A silica lens sits in the tube of an outdoor radiometer, and this piece keeps it there. The lens is 20 across, 2 thick at its edge, flat on the side where it rests and curved to a 32 radius on the other. From that flat side, the mount has an internal M23 × 0.75 thread between 1.5 and 10.5, and the next tube screws into the same thread down to 6.5. Sunlight must pass freely over the middle 16 mm, with no glint from the surroundings. The only load is light clamping of the glass. It must come out again for cleaning. Forty are needed a year.

The next tube leaves 6.5 mm above the lens's seat. A threaded ring 3 thick touches the curved face 2.3 up and ends at 5.3, so more than 1 mm stays free and the tube never presses on the glass.

The bore is 18: wider than the 16 that the light needs, and small enough to bear on the lens 1 mm inside its rim. I turn it from 6061 and cut the M23 × 0.75 thread over its whole width, with a 0.5 chamfer at both ends to start it. Black anodising keeps stray light down. A slot 1.5 wide and 0.8 deep runs across the outer face for a flat key, and 2.2 mm of ring remains under it.

The part in FreeCAD (millimetres):

```python
"""Lens ring. Its face toward the lens is z = 0, which lies 2.3 above the lens's flat side; the slotted face is up."""

import FreeCAD as App
import Part
from FreeCAD import Vector

LEAD = 0.5  # lead-in chamfer
MOUNT_M = 23
LENS_RING_T = 3
LENS_RING_BORE = 18
LENS_RING_SLOT = (1.5, 0.8)


def half_section(*corners):
    """The face of a turned piece from corners (diameter, z); a third number chamfers that corner."""
    points = []
    for before, (d, z, *edge), after in zip(corners[-1:] + corners[:-1], corners, corners[1:] + corners[:1]):
        here = Vector(d / 2, 0, z)
        if edge:
            for other in (before, after):
                toward = Vector(other[0] / 2, 0, other[1]) - here
                toward.normalize()
                points.append(here + toward * edge[0])
        else:
            points.append(here)
    return Part.Face(Part.makePolygon(points + points[:1]))


def lens_ring_blank():
    section = half_section((LENS_RING_BORE, 0), (MOUNT_M, 0, LEAD), (MOUNT_M, LENS_RING_T, LEAD), (LENS_RING_BORE, LENS_RING_T))
    return section.revolve(Vector(0, 0, 0), Vector(0, 0, 1), 360)


ring = lens_ring_blank()

# slot for the key
width, depth = LENS_RING_SLOT
slot = Part.makeBox(2 * MOUNT_M, width, depth, Vector(-MOUNT_M, -width / 2, LENS_RING_T - depth))
ring = ring.cut(slot)

result = ring
Part.show(result)
```
